Between the copper and the steel of a small stepper stator goes this part, one pushed in from each end of the 22 mm stack, so 10,000 a year. The steel has a 26 mm bore and eight poles 4.2 mm wide, with slots that reach out to an octagon, whose flats lie behind the poles at 18.5 mm from the centre line and whose rounded corners lie at 19.9 mm, and open to the bore by 1.3 mm mouths; a needle winds 28 turns of 0.5 mm wire on each pole, and the end turns stand 3 mm high. At the rear end, four pins of 1 x 5.5 mm stand at 17.2 mm across and 10.4 mm up in each quarter to take the wire ends and a circuit board that lies 4.5 mm off the steel, and the winding may reach 90 °C.

Slot liners this thin have to fill easily, so I mould them in unfilled, flame-retardant nylon. They are 0.6 mm thick with 0.05 mm of play to the steel, and 10.9 mm long, so two parts from opposite ends meet mid-stack with 0.2 mm to spare and can't hold each other off. Inner and outer faces both taper by 0.6°, which keeps the wall even and lets the part leave the mould.

On the end face a 0.8 mm floor and two walls, 4.5 mm high, hold the end turns in and give the circuit board its seat. The liners open toward the bore by 1.6 mm, wider than the steel's mouth, so the needle doesn't touch plastic.

Four 2.8 mm bosses take the pins in 0.99 mm holes, a light press. The wall over each boss is cut away, for the wire and the needle that wraps it. Both ends use the same moulding; only the rear one gets pins.

CAD program (CadQuery, mm):

```python
"""Insulator. z = 0 lies on the end of the stack; the liners go down into its slots. Only the rear one gets its terminal pins."""

from math import cos, radians, sin, tan
import cadquery as cq

SHEET = 0.5
STATOR_SHEETS = 44
POLES = 8
POLE_W = 4.2
SHOE_TIP = 14
SHOE_ROOT = 15
YOKE = 18.5
SLOT_ROUND = 1.5
LINER, LINER_PLAY, LINER_MOUTH, FORMER_H, FORMER_WALL, MOULD_DRAFT = 0.6, 0.05, 1.6, 4.5, 0.8, 0.6
TERMINAL_AT = (17.2, 10.4)
TERMINAL_D = 1
TERMINAL_GRIP = 0.01
BOSS_D = 2.8
BOSS_H = 2.8
STACK_L = STATOR_SHEETS * SHEET
QUARTERS = ((1, 1), (-1, 1), (-1, -1), (1, -1))
TERMINALS = [(i * TERMINAL_AT[0], j * TERMINAL_AT[1]) for i, j in QUARTERS]
TERMINAL_SEATS = [cq.Location((x, y, 0), (0, 0, 1), 45 + 90 * k) for k, (x, y) in enumerate(TERMINALS)]


def slope(angle):
    return tan(radians(angle))


def polar(r, angle):
    return r * cos(radians(angle)), r * sin(radians(angle))


def turned(x, y, angle):
    c, s = polar(1, angle)
    return x * c - y * s, x * s + y * c


HALF_POLE = 180 / POLES


def octagon(flat, radius):
    """An octagon with rounded corners and a flat on +X."""
    return cq.Sketch().regularPolygon(flat / cos(radians(HALF_POLE)), POLES, HALF_POLE).vertices().fillet(radius)


SLOT_SIDE = [turned(x, -POLE_W / 2, HALF_POLE) for x in (SHOE_ROOT, YOKE)]  # the pole's flank in the slot on +X
SLOT_BEND = turned(YOKE, -(YOKE - SLOT_ROUND) * slope(HALF_POLE), HALF_POLE)  # where the round corner begins
SLOT_END = (YOKE - SLOT_ROUND) / cos(radians(HALF_POLE)) + SLOT_ROUND


def slots(inset, z, depth):
    """The winding slots, or the room so far inside them, from z down."""
    (root_x, root_y), (yoke_x, yoke_y) = SLOT_SIDE
    bend_x, bend_y = SLOT_BEND
    slot = (
        cq.Workplane("XY", origin=(0, 0, z))
        .moveTo(SHOE_TIP, 0)
        .lineTo(root_x, -root_y)
        .lineTo(yoke_x, -yoke_y)
        .lineTo(bend_x, -bend_y)
        .threePointArc((SLOT_END, 0), (bend_x, bend_y))
        .lineTo(yoke_x, yoke_y)
        .lineTo(root_x, root_y)
        .close()
        .offset2D(-inset, "intersection")
        .extrude(-depth, taper=MOULD_DRAFT)
        .val()
    )
    return cq.Workplane("XY").polarArray(0, HALF_POLE, 360, POLES).eachpoint(lambda loc: slot.moved(loc))


LINER_L = STACK_L / 2 - 0.1
LINED = LINER_PLAY + LINER
FORMER_OUT, FORMER_IN = YOKE - LINED + FORMER_WALL, SHOE_TIP - FORMER_WALL / 4


def ears(width, height):
    """Four lobes that reach out to the terminal pins."""
    return (
        cq.Workplane("XY")
        .pushPoints([seat * cq.Location((-width / 4, 0, 0)) for seat in TERMINAL_SEATS])
        .slot2D(1.5 * width, width)
        .extrude(height, taper=MOULD_DRAFT)
    )


def insulator_windows():
    """The slots' free room and the channels over the poles: what the mould's core fills."""
    flange, rise = FORMER_IN + FORMER_WALL, FORMER_H - FORMER_WALL
    # the winding needle's way
    needle_way = (
        cq.Workplane("XY", origin=(0, 0, -LINER_L))
        .polarArray(SHOE_TIP + LINER, HALF_POLE, 360, POLES)
        .rect(3, LINER_MOUTH)
        .extrude(LINER_L + FORMER_H, taper=-MOULD_DRAFT)
    )
    return (
        cq.Workplane("XY", origin=(0, 0, FORMER_WALL))
        .placeSketch(octagon(YOKE - LINED, SLOT_ROUND - LINED))
        .extrude(rise, taper=-MOULD_DRAFT)
        .cut(cq.Solid.makeCone(flange, flange - rise * slope(MOULD_DRAFT), rise, cq.Vector(0, 0, FORMER_WALL)))
        .union(slots(LINED, FORMER_WALL, LINER_L + FORMER_WALL))
        .union(needle_way)
    )


insulator = (
    cq.Workplane("XY")
    .placeSketch(octagon(FORMER_OUT, SLOT_ROUND - LINED + FORMER_WALL))
    .extrude(FORMER_H, taper=MOULD_DRAFT)
    .cut(cq.Solid.makeCone(FORMER_IN, FORMER_IN + FORMER_H * slope(MOULD_DRAFT), FORMER_H))
    .union(slots(LINER_PLAY, 0, LINER_L))
)

# bosses for the pins; over each the wall is open, for the wire and the needle that wraps it
openings = (
    cq.Workplane("XY", origin=(0, 0, BOSS_H))
    .pushPoints(TERMINAL_SEATS)
    .rect(1.5 * BOSS_D, BOSS_D + 1)
    .extrude(FORMER_H, taper=-MOULD_DRAFT)
)
pin_holes = (
    cq.Workplane("XY", origin=(0, 0, FORMER_WALL))
    .pushPoints(TERMINALS)
    .circle((TERMINAL_D - TERMINAL_GRIP) / 2)
    .extrude(BOSS_H)
)
insulator = insulator.union(ears(BOSS_D, BOSS_H)).cut(openings).cut(pin_holes).cut(insulator_windows())

result = insulator
```
